- Sits on each top corner of a drone's battery cage and carries the end of a cover deck.
- Datum: axis of the corner post's M4 thread, on top of the 2 mm frame plate that lies on the post. x points outboard.
- One M4 button-head screw, 16 mm long, goes through pad and frame into the post.
- The deck is 1.5 mm sheet with its top 8 mm above the frame. Its M3 screw is at x = -47 and runs into a nut under the frame.
- The deck is cut away round the corner: its edges lie at x = -40, and 12 mm from the datum toward the cage's middle.
- Deck and leads weigh under 0.5 kg, so a hard landing puts under 3 N on each pad.
- Rain, 0 to 40 °C. 1,200 a year.

The load is slight; the pad's work is to set a height and fill the deck's cut-out neatly. It is moulded in PA6-GF30, in one shape that serves all four corners when turned.

The main block is 8 mm high, level with the deck's top, and 22 mm wide, so it stays 1 mm clear of the deck's edges. A narrower step, 6.5 mm high, runs inboard to x = -53 and carries the sheet round its M3 screw.

The post's screw sits in a 13.5 mm well on a 3.5 mm floor. With the 2 mm frame below, that leaves 10.5 mm of the 16 mm screw for the post's thread, and hides the head.

Solid, the block would sink and cool slowly. It is hollowed from below to 2.5 mm under the top and about 3 mm at the sides, with 3° of draft.

Toward the post's screw the hollow ends at x = -9.5, which leaves 2.9 mm of wall beside the well. Taken on to x = -7, it would leave only 0.4 mm, which glass-filled nylon can't be relied on to fill.

The model, in build123d:

```python
"""Corner pad. Caps a post, whose screw is at the origin, and carries the deck on its low step."""

import math
from build123d import *

DRAFT = 1
CLEAR = {2.5: 2.9, 3: 3.4, 4: 4.5, 5: 5.5}  # ISO 273 clearance holes
PANEL_T = 1.5
POST_X = 85
PAD_H, PAD_W, PAD_OUT, PAD_STEP, PAD_IN, PAD_SEAT, DECK_SCREW_X = 8, 22, 10, 39, 53, 3.5, 38


def tan(degrees):
    return math.tan(math.radians(degrees))


def outline(points, plane=Plane.XY):
    """A closed polygon as a face on that plane."""
    return plane * Face(Wire.make_polygon(points))


def inset(points, by):
    """An anticlockwise polygon with every side moved inward."""
    moved = []
    for before, here, after in zip(points[-1:] + points[:-1], points, points[1:] + points[:1]):
        a, b = (Vector(here) - Vector(before)).normalized(), (Vector(after) - Vector(here)).normalized()
        way = Vector(-a.Y - b.Y, a.X + b.X) * (by / (1 + a.dot(b)))
        moved.append((here[0] + way.X, here[1] + way.Y))
    return moved


def drafted(points, z0, z1, angle):
    """A prism on that polygon which narrows from z0 to z1 by its draft."""
    foot = [(x, y, z0) for x, y in points]
    head = [(x, y, z1) for x, y in inset(points, abs(z1 - z0) * tan(angle))]
    sides = [[foot[k - 1], foot[k], head[k], head[k - 1]] for k in range(len(points))]
    return Solid(Shell([Face(Wire.make_polygon(face)) for face in (foot, head, *sides)]))


def pin(d, z0, z1, angle=DRAFT):
    """A boss or core pin: d across at z0, widening toward z1 by its draft."""
    with BuildPart() as cone:
        revolve(outline([(0, z0), (d / 2, z0), (d / 2 + abs(z1 - z0) * tan(angle), z1), (0, z1)], Plane.XZ), Axis.Z)
    return cone.part


deck_screw = DECK_SCREW_X - POST_X
plan = lambda x0, x1, half: [(x0, -half), (x1, -half), (x1, half), (x0, half)]
with BuildPart() as pad:
    with BuildSketch():
        with Locations(((PAD_OUT - PAD_STEP) / 2, 0)):
            RectangleRounded(PAD_OUT + PAD_STEP, PAD_W, 5)
    extrude(amount=PAD_H, taper=3)
    fillet(pad.edges().group_by(Axis.Z)[-1], 1.5)
    add(drafted(plan(-PAD_IN, -PAD_STEP + 2, 5.5), 0, PAD_H - PANEL_T, 3))
    add(drafted(plan(-PAD_STEP + 3, -9.5, PAD_W / 2 - 3), 0, PAD_H - 2.5, 3), mode=Mode.SUBTRACT)  # leaves a full wall beside the screw's well
    add(drafted(plan(deck_screw + 3.5, -PAD_STEP + 6, 2.5), 0, 4, 3), mode=Mode.SUBTRACT)
    add(pin(13.5, PAD_SEAT, PAD_H, 3), mode=Mode.SUBTRACT)
    add(pin(CLEAR[4], 0, PAD_H), mode=Mode.SUBTRACT)
    with Locations((deck_screw, 0)):
        add(pin(CLEAR[3], 0, PAD_H), mode=Mode.SUBTRACT)

result = pad.part
```
